- Turns a small gear motor's rotation into the push that closes one finger of a gripper. It must hold its position when power fails.
- Datum: the motor's mounting face.
- Motor shaft: 3 mm across with a flat, standing 11 mm out of the face.
- Bearing: two-row, 5 × 14 × 7 mm, from 1 to 8 mm, its outer ring on a rim 1 mm high on the motor's face. It takes all the thrust; the motor shaft may take none.
- Beyond the bearing the screw passes a hole of 8.8 mm.
- Nut: brass, M5 × 0.8, 10 mm long along the screw. Its middle travels from 19.5 to 31.4 mm.
- Thrust 200 N rated, 380 N at the current limit; 0.15 Nm; 720 rpm. Greased.
- 400 a year.

The screw needs a hard-wearing thread and a rigid link to a very small shaft. 42CrMo4 bar, turned and blackened, gives both.

- The M5 × 0.8 thread has a lead angle of 3.3°. With grease (friction 0.1) the friction angle in the 60° vee is about 6.6°, so the nut can't drive the screw back.
- The journal is 4.98 mm across and 7 mm long, the bearing's full width. An 8 mm collar lands on the inner ring and passes the 8.8 mm hole. The collar takes only the push of closing; retaining compound between journal and inner ring must hold the pull when the finger opens against a load. Even 380 N over its 110 mm² would be only 3.5 MPa.
- A 3 mm bore, 10.3 mm deep, takes the motor shaft with 0.3 mm to spare at its end. An M2 set screw in the collar bears on the shaft's flat. It also ties the two together lengthwise, so it must be tightened while the bearing lies on the motor's rim; then thrust goes to the bearing.
- The thread runs out in a round groove with a 3.9 mm root: 380 N over 11.9 mm² is 32 MPa. The bore ends just before this groove.
- Thread begins 14.4 mm from the datum, right under the nut when the finger is open. The tip is at 34.8 mm, which leaves about 8 mm of nut engaged when it is shut.

The part in build123d (millimetres):

```python
"""Lead screw. Its axis is z, pointing away from the motor, whose mounting face (the datum) is at z = -22."""

import math
from functools import cache
from build123d import *

LEAD_IN = 0.3
TINY_SCREW = 2
SEAT_Z = -15
GASKET_T = 0.5
MOUNT_FLANGE = 2
MOUNT_L = 9.5
MOTOR_SHAFT = (3, 11)
MOTOR_PILOT = (10, 1)
THRUST_BEARING = (5, 14, 7)
LEAD_SCREW = 5
SCREW_COLLAR = (8, 3)
SCREW_TIP = 12.8
SCREW_RELIEF, RELIEF_Z = (3.9, 1.5), -8.6  # the thread runs out in a round groove: its root and radius
UP = (Align.CENTER, Align.CENTER, Align.MIN)


def tan(a):
    return math.tan(math.radians(a))


FLIP = Rot(180, 0, 0)


def chamfered(profile):
    """The corners (radius, z) of a turned profile; a third number is the chamfer at that corner."""
    corners = []
    for k, (r, z, *chamfer_size) in enumerate(profile):
        if not chamfer_size:
            corners.append((r, z))
            continue
        for other in (profile[k - 1], profile[(k + 1) % len(profile)]):
            part = chamfer_size[0] / math.dist((r, z), other[:2])
            corners.append((r + (other[0] - r) * part, z + (other[1] - z) * part))
    return corners


def section_of(profile):
    with BuildSketch(Plane.XZ) as sketch:
        with BuildLine():
            Polyline(*chamfered(profile), close=True)
        make_face()
    return sketch.sketch


def turned(profile):
    with BuildPart() as part:
        revolve(section_of(profile), Axis.Z)
    return part.part


@cache
def drilled(d, depth):
    """A blind hole from z = 0 down, with the drill's point."""
    return turned([(0, 0), (d / 2, 0), (d / 2, -depth), (0, -depth - d / 2 / tan(59))])


MOUNT_TOP = SEAT_Z + GASKET_T + MOUNT_FLANGE
MOTOR_FACE = MOUNT_TOP - MOUNT_L
SCREW_BACK = MOTOR_FACE + MOTOR_PILOT[1]
COLLAR_Z = SCREW_BACK + THRUST_BEARING[2]
SET_SCREW_Z = COLLAR_Z + SCREW_COLLAR[1] / 2
SCREW_BORE = MOTOR_SHAFT[1] + 0.3 - (SCREW_BACK - MOTOR_FACE)
COLLAR_TOP, JOURNAL = COLLAR_Z + SCREW_COLLAR[1], THRUST_BEARING[0] - 0.02
LEAD_SCREW_PROFILE = [(0, SCREW_BACK), (JOURNAL / 2, SCREW_BACK, LEAD_IN), (JOURNAL / 2, COLLAR_Z), (SCREW_COLLAR[0] / 2, COLLAR_Z), (SCREW_COLLAR[0] / 2, COLLAR_TOP),
                      (LEAD_SCREW / 2, COLLAR_TOP), (LEAD_SCREW / 2, SCREW_TIP, 0.5), (0, SCREW_TIP)]

with BuildPart() as screw:
    revolve(section_of(LEAD_SCREW_PROFILE), Axis.Z)
    with Locations((0, 0, RELIEF_Z)):
        Torus(SCREW_RELIEF[0] / 2 + SCREW_RELIEF[1], SCREW_RELIEF[1], mode=Mode.SUBTRACT)
    with Locations(Pos(0, 0, SCREW_BACK) * FLIP):
        add(drilled(MOTOR_SHAFT[0], SCREW_BORE), mode=Mode.SUBTRACT)
    with Locations(Pos(0, 0, SET_SCREW_Z) * Rot(0, 90, 0)):
        Cylinder(TINY_SCREW / 2, SCREW_COLLAR[0], align=UP, mode=Mode.SUBTRACT)

result = screw.part
```
